Four of these hold each swivel caster 12 mm below the deck of a small indoor robot; 160,000 are needed a year, and pupils fit them with a screwdriver and a small spanner. Above is a 2.5 mm acrylic deck with a 3.2 mm hole and a standard M3 nut, 2.4 mm high; below is a 1 mm steel plate with a 3.6 mm hole, held by an M3 x 10 screw from underneath. A pressed ridge on the plate leaves 3.3 mm of room round each screw's axis, and the four together may carry the whole loaded robot, 8 N.

Each spacer carries only a few newtons, so quick machining and a sure thread matter more than strength. I turn it from free-cutting brass bar, 4.7 mm across flats. The hexagon gives the fingers a grip, and its corners reach 2.7 mm from the axis, inside the 3.3 mm allowed.

The body is 12 mm long, which sets the gap. An M3 stud of 6 mm passes the deck and nut, 4.9 mm together, with 1.1 mm to spare. A relief 2.3 mm across and 1.2 mm long at its root lets the thread run out and the shoulder sit flat on the acrylic.

The other end is tapped 9.8 mm deep, because the M3 x 10 screw enters by 9 mm after the plate. The drill's point stops about 0.65 mm short of the shoulder, so hole and stud stay apart. Both ends of the hexagon are chamfered to a 4.6 mm land.

CAD program (FreeCAD, mm):

```python
"""Spacer, drawn upside down: z = 0 is the shoulder that sits against the deck, the stud points to -Z and the caster's end is at the top."""

import FreeCAD as App
import Part
from FreeCAD import Vector
from math import cos, radians, sin, tan

M3 = 3
M3_CORE = 2.5
HEX_AF = 4.7
SPACER_L = 12
SPACER_STUD_L = 6
RELIEF_D, RELIEF_L = 2.3, 1.2
TAP_DEPTH, DRILL_DEPTH, DRILL_POINT = 9.8, 10.6, 118
HEX_LAND_D, HEX_CHAMFER, STUD_CHAMFER, MOUTH_D = 4.6, 0.35, 0.4, 3.2


def half_section(*points):
    """A section through (radius, z) points, to be revolved about Z."""
    corners = [Vector(r, 0, z) for r, z in points]
    return Part.Face(Part.makePolygon(corners + corners[:1]))


length = SPACER_L
stud = SPACER_STUD_L

corner, land, point = HEX_AF / 2 / cos(radians(30)), HEX_LAND_D / 2, M3_CORE / 2 / tan(radians(DRILL_POINT / 2))

hexagon = [Vector(corner * cos(radians(a)), corner * sin(radians(a)), -stud) for a in range(0, 360, 60)]
post = Part.Face(Part.makePolygon(hexagon + hexagon[:1])).extrude(Vector(0, 0, length + stud))

turned = half_section(
    (0, -stud), (M3 / 2 - STUD_CHAMFER, -stud), (M3 / 2, STUD_CHAMFER - stud), (M3 / 2, -RELIEF_L), (RELIEF_D / 2, -RELIEF_L), (RELIEF_D / 2, 0),
    (land, 0), (land + 2 * HEX_CHAMFER, HEX_CHAMFER), (land + 2 * HEX_CHAMFER, length - HEX_CHAMFER), (land, length),
    (MOUTH_D / 2, length), (M3 / 2, length - (MOUTH_D - M3) / 2), (M3 / 2, length - TAP_DEPTH), (M3_CORE / 2, length - TAP_DEPTH),
    (M3_CORE / 2, length - DRILL_DEPTH), (0, length - DRILL_DEPTH - point)).revolve(Vector(0, 0, 0), Vector(0, 0, 1), 360)
post = post.common(turned).removeSplitter()

result = post
Part.show(result)
```
